Each of four hydraulic jacks lifts a vehicle on a round foot. This part passes the piston rod's thrust into the foot plate and holds the foot on the rod when the jack is drawn in.

Heights are from the floor, with the foot standing on it.
- Foot plate: its top is at 12.7 mm. The part is welded to it.
- A stiffening ring lies on the plate round the part, with a bore of 75.6 mm and a height of 12.7 mm.
- Rod: 30 mm across, with a shoulder at 56.7 mm and an M16 stud, 20 mm long, below it.
- The rod draws in by 95 mm. The cylinder's underside is at 153 mm.
- Thrust is 15 kN, with peaks of 19.6 kN.
- Wet floors, grit and spatter.

240 a year.

Thrust should go through the rod's shoulder and not its thread. The part is a solid round, 44 mm high, with a flat top for the shoulder to seat on: 19.6 kN / 506 mm² = 39 N/mm². With the rod fully in, that top stops 1.3 mm below the cylinder.

It is turned from S355 bar, which welds well to the foot. The body is 75 mm across, so it drops into the ring with 0.3 mm all round and spreads the load over the plate. That gap leaves no room for a fillet between the part and the plate: with the ring on it can't be reached, and a 5 mm one laid first would hold the ring 4.7 mm off the plate. So the part is welded to the plate by way of the ring: a 5 mm fillet all round joins its side to the ring's top, and another joins the ring's outer edge to the plate. Near the top it narrows to 54 mm with a chamfered edge.

The M16 thread is blind and 24 mm deep, so the 20 mm stud never bottoms before the shoulder seats. Almost 12 mm of solid metal stays below the drill's point, which keeps water out of the thread. It is tapped after welding, then painted with the thread and the shoulder's 30 mm seat masked, as paint there would bind the stud and let the joint slacken. The model below is the part without its weld beads; the note at its head gives both fillets, the tapping, the paint and the masking.

CAD program (FreeCAD, mm):

```python
"""Jack boss.

Welded to the foot plate by way of the ring, with 5 mm fillets all round: its side to the ring's top, and the ring's outer edge to the plate.
Tapped after welding, then painted with the thread and the shoulder's 30 mm seat masked."""

import FreeCAD as App
import Part
from FreeCAD import Vector

T13 = 12.7
PITCH = {3: 0.5, 4: 0.7, 5: 0.8, 6: 1, 8: 1.25, 10: 1.5, 12: 1.75, 16: 2}


def thread_depth(d, length):
    return length + 2 * PITCH[d]


def tap(d, length, z):
    """The tool for a blind tapped hole, down from height z on the z axis."""
    r, core, top = d / 2, (d - PITCH[d]) / 2, 1
    end, floor = -thread_depth(d, length), -thread_depth(d, length) - 2 * PITCH[d]
    thread = Part.makeCylinder(r, top - end, Vector(0, 0, z + end))
    drill = Part.makeCylinder(core, top - floor, Vector(0, 0, z + floor))
    point = Part.makeCone(0, core, 0.6 * core, Vector(0, 0, z + floor - 0.6 * core))
    return thread.multiFuse([drill, point]).removeSplitter()


BOSS_TOP = T13 + 44
JACK_BOSS = 75

body = Part.makeCylinder(JACK_BOSS / 2, BOSS_TOP - 11 - T13, Vector(0, 0, T13))
shoulder = Part.makeCone(JACK_BOSS / 2, 27, 4, Vector(0, 0, BOSS_TOP - 11))
neck = Part.makeCylinder(27, 4, Vector(0, 0, BOSS_TOP - 7))
chamfer = Part.makeCone(27, 24, 3, Vector(0, 0, BOSS_TOP - 3))
boss = body.multiFuse([shoulder, neck, chamfer]).removeSplitter()

result = boss.cut(tap(16, 20, BOSS_TOP)).removeSplitter()
Part.show(result)
```
